This is the underside of a 14 g toy quadcopter, and what it lands on, sometimes from 1.5 m. Yearly need: 200,000. Heights are from the floor.

The upper half meets it at 10 mm and grips four Ø6 motors on a 36 mm square. Their lower ends hang at 4.1 mm. Two 0.45 mm leads leave each lower end and climb to the circuit board on the side toward the middle. Outside each motor the upper half has a tooth, 2.4 mm wide, its top at 10.85 mm and its tip 5.25 mm from the motor axis; use it to hold the halves shut there.

The board's underside lies at 10 mm. Under it, just outside each motor, sits a lamp whose light must get out; its ear of the board is 2.2 mm wide and ends 4.2 mm from the motor axis. A cell of 17 × 19.5 × 7 mm hangs from the board, down to 2.5 mm. Four 1.2 × 6 screws with Ø2.3 heads go up through the board, 15 mm from the middle on the diagonals.

For storage, the lowest 2.2 mm under each motor must enter a Ø9.1 pocket, and the belly between them a well 25 mm square and as deep.

The part has to take landings, close on four teeth and weigh little. I mould it in ABS with a 1 mm belly wall.

A cup surrounds each motor with 0.12 mm of room all round, so it doesn't fight the upper half's grip. A ledge 0.1 mm under the can catches it in a hard landing. Three feet per cup keep the belly 0.6 mm off the floor. The fourth side, toward the middle, carries a 1.6 mm wide duct for the two leads. On the outer side, a slot 2.2 mm wide and 1.1 mm deep in the rim takes the lamp and lets its light out.

Outside each cup stands a loop 1 mm thick, whose bar hooks over the tooth. Its legs are free for 4.4 mm and bend 0.35 mm, a strain of 1.5 × 1 × 0.35 / 4.4² = 2.7 %. That is high for ABS, but the shell is normally snapped on once.

The screw heads sit in 2.6 mm wells that leave 1 mm of plastic under the board.

CAD program (FreeCAD, mm):

```python
"""Lower shell."""

import math
import FreeCAD as App
import Part
from FreeCAD import Vector

DRAFT = 1
PLAY = 0.15  # on each side, where a moulding slips over another part
PITCH = 36  # motor to motor
ARM = PITCH / math.sqrt(2)  # middle to motor
SEAM = 10  # canopy meets lower shell
WALL = 0.9  # the thinnest that ABS fills
WAIST = 11.6  # middle to each hollow side
SCOOP_R = 18.8  # the hollow sides in plan
SCOOP_AT = WAIST + SCOOP_R
CROWN = 20.3
BELLY = ((0, 0.6), (7, 0.6), (11, 0.9), (13.3, 1.8), (16, 4.3), (19, 7.2), (21.5, 8), (23.5, 8.1))  # radius, height
BELLY_LEAN, BELLY_EDGE_R = 5, 1.3
BELLY_WALL = 1
POD_R = 4.7
COLLAR_TOP = 17
CUP_ROOM_R = 3.65
LUG_W, LUG_IN, LUG_OUT, LUG_TOP, LUG_CORNER, LUG_ROOT = 4.7, 4.9, 5.9, 12, 0.5, 6.6  # the loop that shuts each pod
LOOP_GAP, LOOP_BAR, LOOP_BACK = 2.7, 1, 4.2  # the cup is flat behind the loop's legs
PAD_OUT = LUG_IN - 0.1
LAMP_SLOT_W, LAMP_SLOT_FLOOR = 2.2, SEAM - 1.1
CUP_BAND, CUP_WAIST_R, CUP_STEP, CUP_R, CUP_BOTTOM, CUP_HOLE = 8.3, 4.5, 5, 4, 2.4, 4.6
FOOT_W, FOOT_T, RIB_W, NOTCH_W, NOTCH_TOP = 2.4, 1.4, 2.3, 1.6, 4.4
DUCT_W = 1.4
DUCT_OUT = 4.4
DUCT_FLOOR = 5.4
SCREW_AT = 15
TOWER_D = 4.3
HEAD_ROOM = 2.6
SCREW_SEAT = SEAM - 1
AIR_CLEAR = 1.5
MOTOR_D = 6
MOTOR_L = 12
MOTOR_FACE = COLLAR_TOP - WALL
MOTOR_END = MOTOR_FACE - MOTOR_L


def lean(height, degrees=DRAFT):
    return height * math.tan(math.radians(degrees))


def outline(points):
    """A closed wire through these points."""
    return Part.makePolygon(points + points[:1])


def turned(*profile):
    """A body of revolution about z through (radius, height)."""
    # drawn on the -x side, so that a cup's seam lies in its lead duct
    face = Part.Face(outline([Vector(-r, 0, z) for r, z in profile]))
    return face.revolve(Vector(0, 0, 0), Vector(0, 0, 1), 360)


def peg(d, z0, z1, draft=DRAFT):
    """A cone that is d across at z0 and narrows toward z1; a negative draft widens it."""
    (low, low_r), (high, high_r) = sorted(((z0, d / 2), (z1, d / 2 - lean(abs(z1 - z0), draft))))
    return Part.makeCone(low_r, high_r, high - low, Vector(0, 0, low))


def block(x0, x1, wide, z0, z1, draft=0):
    """A block from x0 to x1, centred on y, that narrows from z0 to z1."""
    wires = []
    for z, less in ((z0, 0), (z1, lean(abs(z1 - z0), draft))):
        a, b, y = min(x0, x1) + less, max(x0, x1) - less, wide / 2 - less
        wires.append(outline([Vector(a, -y, z), Vector(b, -y, z), Vector(b, y, z), Vector(a, y, z)]))
    return Part.makeLoft(wires, True, True)


def slab(wide, *side_view):
    """A plate across y with this outline in x and z."""
    face = Part.Face(outline([Vector(x, -wide / 2, z) for x, z in side_view]))
    return face.extrude(Vector(0, wide, 0))


def polar(shape, radius, start, count=4):
    """Copies a quarter turn apart, each with +x pointing away from the middle."""
    moved = shape.translated(Vector(radius, 0, 0))
    return [moved.rotated(Vector(0, 0, 0), Vector(0, 0, 1), start + 90 * i) for i in range(count)]


def at_pods(shape):
    """Copies on the four motor axes, each with +x pointing away from the middle."""
    return polar(shape, ARM, 45)


def at_screws(shape):
    return polar(shape, SCREW_AT, 45)


def between_pods(body):
    """A body's room, ending at the pods' walls."""
    return body.cut(at_pods(peg(2 * POD_R + 0.1, SEAM, 0, -1)))


def lug(reach, corner, *side_view):
    """A lug on a pod's outer side, with its corners taken off."""
    side = (reach + LUG_W / 2 - corner) * math.sqrt(2)
    box = Part.makeBox(side, side, 2 * CROWN, Vector(-side / 2, -side / 2, -CROWN))
    return slab(LUG_W, *side_view).common(box.rotated(Vector(0, 0, 0), Vector(0, 0, 1), 45))


def belly_body(inset):
    """The X-shaped bowl between the cups, inset from the outside."""
    slopes = [math.atan2(b[1] - a[1], b[0] - a[0]) for a, b in zip(BELLY[1:], BELLY[3:])]
    rows = [Vector(r - inset * math.sin(slope), 0, z + inset * math.cos(slope))
            for (r, z), slope in zip(BELLY, [0, 0, *slopes, 0])]
    curve = Part.BSplineCurve()
    curve.interpolate(Points=rows[1:], InitialTangent=Vector(1, 0, 0), FinalTangent=Vector(1, 0, 0))
    rest = Part.makePolygon([rows[-1], Vector(rows[-1].x, 0, SEAM), Vector(0, 0, SEAM), rows[0], rows[1]])
    face = Part.Face(Part.Wire([curve.toShape()] + rest.Edges))
    face = face.rotated(Vector(0, 0, 0), Vector(0, 0, 1), 45)
    body = face.revolve(Vector(0, 0, 0), Vector(0, 0, 1), 360)
    scoop = peg(2 * (SCOOP_R + inset + lean(SEAM, BELLY_LEAN)), 0, SEAM + 1, BELLY_LEAN)
    body = body.cut(polar(scoop, SCOOP_AT, 0))
    edges = [e for e in body.Edges if e.Length > ARM and not e.isClosed() and e.CenterOfMass.z < SEAM - 1]
    return body.makeFillet(BELLY_EDGE_R - inset, edges)


def loop_gap():
    """Between the loop's legs, up to the bar that hooks over the tooth."""
    return block(PAD_OUT - 0.1, LUG_OUT + 0.5, LOOP_GAP + 0.1, CUP_STEP - 0.5, LUG_TOP - LOOP_BAR, 0.5)


def cup_notches():
    """They part the cup's lower end into a tongue over each foot."""
    return polar(block(CUP_HOLE / 2 - 0.5, CUP_R + 0.3, NOTCH_W + 0.4, CUP_BOTTOM - 0.5, NOTCH_TOP, 5), 0, 45)


def cup():
    """One motor cup with its rim band, three feet, a rib, and the springy loop that snaps over the canopy's tooth."""
    x = CUP_R - FOOT_T - 1
    toe = Part.Face(outline([Vector(x, -FOOT_W / 2 + 0.2, 0), Vector(x, FOOT_W / 2 - 0.2, 0),
                             Vector(x, FOOT_W / 2 + 0.1, CUP_STEP + 0.5), Vector(x, -FOOT_W / 2 - 0.1, CUP_STEP + 0.5)]))
    foot = toe.extrude(Vector(FOOT_T + 2, 0, 0))
    foot = foot.makeFillet(0.7, [e for e in foot.Edges if e.BoundBox.ZMax < 0.01 and e.Length > FOOT_W])
    foot = foot.common(turned((CUP_R - FOOT_T, 0), (CUP_R - 0.1, 0), (CUP_R + 0.2, CUP_STEP + 0.5), (CUP_R - FOOT_T - 0.2, CUP_STEP + 0.5)))

    loop = lug(LUG_OUT, LUG_CORNER, (CUP_ROOM_R - 1, CUP_STEP + 0.3), (CUP_WAIST_R - 0.2, CUP_STEP + 0.3), (LUG_OUT - 0.15, LUG_ROOT), (LUG_OUT, SEAM), (LUG_OUT - 0.03, LUG_TOP),
               (LUG_IN + 0.25, LUG_TOP), (LUG_IN, LUG_TOP - 0.4), (LUG_IN, SEAM), (LUG_IN - 0.05, LUG_ROOT), (LOOP_BACK + 0.05, LUG_ROOT), (LOOP_BACK, SEAM), (CUP_ROOM_R - 1, SEAM))
    loop = loop.cut(loop_gap())

    body = turned((0, CUP_BOTTOM), (CUP_R - 0.1, CUP_BOTTOM), (CUP_R, CUP_STEP - 0.3), (CUP_WAIST_R - 0.1, CUP_STEP), (CUP_WAIST_R, CUP_BAND - 0.15), (POD_R - 0.03, CUP_BAND), (POD_R, SEAM),
                  (0, SEAM))
    body = body.makeFillet(0.3, [e for e in body.Edges if abs(e.CenterOfMass.z - CUP_STEP) < 0.01])
    body = body.cut(cup_notches())
    body = body.cut(block(LOOP_BACK, LUG_OUT, LUG_W, LUG_ROOT, SEAM))
    body = body.fuse(polar(foot, 0, -90, 3))
    body = body.fuse(block(CUP_R - 0.5, PAD_OUT, RIB_W, LAMP_SLOT_FLOOR, CUP_STEP - 1, DRAFT))
    body = body.fuse(block(-DUCT_OUT - WALL + 0.1, -3, DUCT_W + 2 * WALL, SEAM - 1.2, DUCT_FLOOR - WALL, DRAFT))  # the lead duct bulges inward
    return body.fuse(loop).removeSplitter()


def cup_room():
    """The inside of one cup: the motor's ledge and seat, the way for its leads."""
    bore, ledge = MOTOR_D / 2 + PLAY - 0.03, MOTOR_END - 0.1
    room = turned((0, CUP_BOTTOM - 0.2), (CUP_HOLE / 2, CUP_BOTTOM - 0.2), (CUP_HOLE / 2 + 0.05, ledge), (bore, ledge), (bore + 0.03, CUP_STEP + 0.6), (CUP_ROOM_R - 0.1, CUP_STEP + 1.1),
                  (CUP_ROOM_R, SEAM + 0.2), (0, SEAM + 0.2))
    room = room.fuse(block(-DUCT_OUT, -2, DUCT_W + 0.2, SEAM + 0.2, DUCT_FLOOR, DRAFT))
    room = room.fuse(block(-CUP_R - 0.1, -2, DUCT_W, DUCT_FLOOR + 0.1, CUP_BOTTOM - 0.2, DRAFT))
    room = room.fuse(block(-POD_R - 1, -2, DUCT_W + 1, SEAM + 0.2, BELLY[-1][1] + BELLY_WALL - 0.1))
    room = room.fuse(block(2, PAD_OUT + 0.05, LAMP_SLOT_W, SEAM + 0.2, LAMP_SLOT_FLOOR, DRAFT))
    return room.removeSplitter()


def screw_well(head, clear, start, seat, end):
    """The well for a screw's head, and the clearance hole beyond its seat."""
    return turned((0, start), (head / 2 + lean(seat - start), start), (head / 2, seat), (clear / 2, seat), (clear / 2, end), (0, end))


def make_lower_shell():
    towers = belly_body(BELLY_WALL / 2).common(at_screws(peg(TOWER_D, SEAM, 0, -DRAFT)))
    shell = belly_body(0).cut(between_pods(belly_body(BELLY_WALL)))
    shell = shell.fuse(at_pods(cup()))
    shell = shell.cut(at_pods(cup_room()))
    shell = shell.fuse(towers)
    shell = shell.cut(at_screws(screw_well(HEAD_ROOM, AIR_CLEAR, 0, SCREW_SEAT, SEAM)))
    return shell.removeSplitter()


result = make_lower_shell()
Part.show(result)
```
